Each end of the screw actuator in a prosthetic ankle hangs on a pin between two aluminium lugs. From the middle of the joint, the lugs reach from 6.3 to 15 mm on each side, with reamed 8.00 mm bores, chamfered by 0.3 mm at their outer ends. Outside them are round recesses of 10 mm. Between the lugs sits the actuator's eye, with two lined bronze bushes of 8.01 mm bore that bear from 0.6 to 6.1 mm each side of the middle. The load is 3.86 kN along the actuator, repeated at each step, while the eye swings through up to 28°. The pin must turn in the bushes and not in the soft lugs, must not work its way out, and must come out for service. It works in dust. Two go into each ankle, so 2,000 a year.

The pin is 7.98 mm across: 0.02 mm of play in the lugs and 0.03 mm in the bushes. Taking the load at the middle of each lug and each bush, bending is 1,930 N x 7.3 mm = 14 N m, or about 280 MPa. That, and the wear under the bushes, call for hardened stainless 420 with a ground surface.

Each end is tapped M5 for a screw whose head fits the 10 mm recess. The pin is 29.8 mm long between recess floors 30 mm apart. The heads therefore bear on the lugs before they reach the pin, and clamp it so that it cannot turn there. A head of 9.5 mm bears only on a ring outside the bore's chamfer, 0.45 mm wide and 13 mm² in area. The screws are therefore tightened to 2 N m and no more. That gives about 2 kN each, or 160 MPa on the aluminium; 4 N m would give 310 MPa, and the softer pair of lugs, of 6061-T6, yields at about 276. At a friction of 0.15 the two heads hold 2.7 N m, against 1.5 N m from the bushes under full load at 0.1. Thread lock keeps the screws in, as the swinging eye tends to unscrew one or the other.

The tap drill stops 8.6 mm deep, level with the lug's inner face. Beside it 36 mm² remain, which gives 53 MPa of shear. Chamfers of 0.4 mm help the pin through the bushes. It is turned and tapped before hardening and ground last.

The model, in FreeCAD:

```python
"""Actuator pin."""

import FreeCAD as App
import Part
from FreeCAD import Vector

PIN_D = 8
PIN_PLAY = 0.02
PIN_SCREW = 5
PIN_TAP = (7.2, 8.6)
PIN_SEAT_X = 15
PIN_L = 2 * PIN_SEAT_X - 0.2  # short of its seats, so that the screws clamp it to the lugs


def half_section(points):
    """A closed outline of (radius, z), to be revolved about z."""
    outline = [Vector(x, 0, z) for x, z in points]
    return Part.Face(Part.makePolygon(outline + outline[:1]))


def turned(points):
    return half_section(points).revolve(Vector(0, 0, 0), Vector(0, 0, 1), 360)


def tapped(d, pitch, thread, depth):
    """A blind tapped hole from z = 0 down: the thread at its major diameter, then the tap drill."""
    core = (d - pitch) / 2
    return turned([(0, 3), (d / 2, 3), (d / 2, -thread), (core, -thread), (core, -depth), (0, -depth - 0.36 * core)])


r, end = (PIN_D - PIN_PLAY) / 2, PIN_L / 2
hole = tapped(PIN_SCREW, 0.8, *PIN_TAP).translated(Vector(0, 0, end))
pin = Part.makeCylinder(r, PIN_L, Vector(0, 0, -end))
pin = pin.makeChamfer(0.4, [e for e in pin.Edges if isinstance(e.Curve, Part.Circle)])
for turn in (0, 180):
    pin = pin.cut(hole.rotated(Vector(0, 0, 0), Vector(1, 0, 0), turn))

result = pin
Part.show(result)
```
